Two links join a screw-driven block to a pair of levers, which rack a circuit breaker into its contacts. Design the link; both are alike.

- Pin centres: 100.8 mm apart.
- Block: 44 mm wide, with an 8 mm pin standing 5 mm out of each side. A link turns on each.
- Levers: they stand between the two links, and turn on one 8 mm pin, 52 mm long, which reaches across both. Nothing else keeps the links on the block's pins.
- At its lowest, the levers' pin has its centre 8 mm above a flat base, which the link must not touch.
- The pair pulls up to 3.5 kN as the breaker forces its plug-in jaws open on the way in, and pushes rather less on the way out. Each link swings by only a degree or two, at cranking speed.
- Greased, indoors.
- Quantity: 40,000 a year.

Each link carries half the pull, 1.75 kN, between two pins. A flat bar with round ends, blanked from 4 mm mild steel, is enough. Beside the running hole, (15 - 8.2) × 4 = 27 mm² remain, which gives 64 MPa. In compression, a 15 by 4 mm strip of this length is too stocky for Euler's formula; by Johnson's, with a yield point of 235 MPa, it buckles only at about 11 kN.

The ends have a radius of 7.5 mm. That leaves 0.5 mm above the base at the lowest point; a wider eye would soon scrape.

The two holes differ on purpose. The one at the block is 8.2 mm and turns. The other is reamed to 7.98 mm, and the long pin is pressed into it. The pin then ties both links together at a fixed distance, so neither can slide off its block pin, and no clips are needed.

With so little swing, the steel needs no hardening. It is zinc-plated.

The model, in FreeCAD:

```python
"""Racking link."""

import math
import FreeCAD as App
import Part
from FreeCAD import Vector


def polar(centre, radius, angle):
    return centre[0] + radius * math.cos(math.radians(angle)), centre[1] + radius * math.sin(math.radians(angle))


PLATE_T = 4
PIN_D = 8
PIN_RUN = 8.2
DOWEL_FIT = 0.02  # dowels are pressed into holes reamed this much under size
DOWEL_HOLE = PIN_D - DOWEL_FIT
CRANK_R = 22  # length of the levers, from their shaft to the pin
RACK_TRAVEL = 45
DRIVE_Z = 22
CROSS_SHAFT = (235, 33)
SECTOR_MODULE = 4
SECTOR_TEETH = 25
SECTOR_R = SECTOR_MODULE * SECTOR_TEETH / 2
SECTOR_SWING = math.degrees(RACK_TRAVEL / SECTOR_R)
RACK_LEVER_ANGLE = -90 - SECTOR_SWING / 2
RACK_LEVER_PIN = polar(CROSS_SHAFT, CRANK_R, RACK_LEVER_ANGLE)
NUT_Y = 125
RACK_LINK_L = math.dist((NUT_Y, DRIVE_Z), RACK_LEVER_PIN)
EYE_R = 7.5


def lever_outline(length, radius):
    """Tangents round two equal circles, anticlockwise."""
    a = Vector(0, -radius, 0)
    b = Vector(length, -radius, 0)
    c = Vector(length, radius, 0)
    d = Vector(0, radius, 0)
    edges = [
        Part.LineSegment(a, b).toShape(),
        Part.Arc(b, Vector(length + radius, 0, 0), c).toShape(),
        Part.LineSegment(c, d).toShape(),
        Part.Arc(d, Vector(-radius, 0, 0), a).toShape(),
    ]
    return Part.Face(Part.Wire(edges))


link = lever_outline(RACK_LINK_L, EYE_R).extrude(Vector(0, 0, PLATE_T))
link = link.cut(Part.makeCylinder(PIN_RUN / 2, PLATE_T + 2, Vector(0, 0, -1)))
link = link.cut(Part.makeCylinder(DOWEL_HOLE / 2, PLATE_T + 2, Vector(RACK_LINK_L, 0, -1)))

result = link
Part.show(result)
```
